- Fixed end stop for a swinging robot arm.
- Stands on the inner face of a 4.76 thick side plate, over a Ø5.5 hole; its screw comes from outside.
- The arm's gear turns 12 away from that face. On it, at radius 46, travels a steel dog of Ø8.5, which reaches 6 toward the plate; the first 1 of that is a washer of Ø10 under the dog.
- Seen about the arm's pivot, the dog starts at 112°, and the post's axis is at 338.5°. The arm must stop after 215°.
- When it hits, the drive's clutch slips at 20 Nm on the arm, and the weight of arm and payload adds 7 Nm.
- Rain and road salt; no upkeep.
- Quantity: 30 a year.

The diameter follows from where the arm must stop. The dog ends at 327°, 11.5° short of the post's axis, which puts the centres 2 × 46 × sin 5.77° = 9.25 apart. Less the dog's 4.25 radius, that leaves 5, so the post is Ø10.

The length lies between two limits: over 6 to meet the dog, under 11 to miss the dog's washer. A post of 11 would have no clearance there: at the stop the washer's edge runs 4.6 + 5 - 9.25 = 0.35 under the post's flat end, and a washer slightly too thick would strike it. So the post is 10 long; it overlaps the dog by 4 and clears the washer by 1.

The load is 27 / 0.046 = 590 N, some 8 above the plate. It levers on the post's foot and pulls about 1 kN in the screw, which is light for an M5. The thread goes right through, so one tap does it. Stainless 303 turns well, and its bare surface can be struck again and again with no coating to chip off. Bright bar keeps the outside as bought; it is only tapped, parted off and faced.

The part in build123d (millimetres):

```python
"""Shoulder post."""

from math import radians, sin, tan
from build123d import *

LIFT_POST_D = 10
LIFT_POST_L = 10  # ends 1 short of the washer under the dog


def corner(a, b, c, r):
    """Start, middle and end of the arc of radius r that rounds the corner b."""
    u, v = (a - b).normalized(), (c - b).normalized()
    half = radians(u.get_angle(v)) / 2
    return b + u * (r / tan(half)), b + (u + v).normalized() * (r / sin(half) - r), b + v * (r / tan(half))


def outline(points, plane=Plane.XY):
    """A closed face through (x, y) or (x, y, corner radius)."""
    spots = [Vector(*p[:2]) for p in points]
    arcs = [corner(spots[k - 1], spots[k], spots[(k + 1) % len(spots)], p[2]) if len(p) > 2 and p[2] else (spots[k],) for k, p in enumerate(points)]
    edges = []
    for arc, following in zip(arcs, arcs[1:] + arcs[:1]):
        if len(arc) == 3:
            edges.append(Edge.make_three_point_arc(*arc))
        if (following[0] - arc[-1]).length > 1e-6:
            edges.append(Edge.make_line(arc[-1], following[0]))
    face = Face(Wire(edges))
    return plane * (face if face.normal_at().Z > 0 else -face)


def spun(points):
    """Revolves a half section of (radius, z) about Z."""
    return revolve(outline(points, Plane.XZ), Axis.Z)


def rods(spots, d, start, end, plane=Plane.XY, mode=Mode.ADD):
    """Cylinders at spots of the plane, from start to end along its normal."""
    with Locations(*[plane.location * Pos(x, y, (start + end) / 2) for x, y in spots]):
        Cylinder(d / 2, abs(end - start), mode=mode)


def holes(spots, d, start=-500, end=500, plane=Plane.XY):
    rods(spots, d, start, end, plane, Mode.SUBTRACT)


ORIGIN = [(0, 0)]


def post_section(d, length, edge=0.4):
    return [(0, 0), (d / 2 - edge, 0), (d / 2, edge), (d / 2, length - edge), (d / 2 - edge, length), (0, length)]


with BuildPart() as p:
    spun(post_section(LIFT_POST_D, LIFT_POST_L))
    holes(ORIGIN, 5)

result = p.part
```
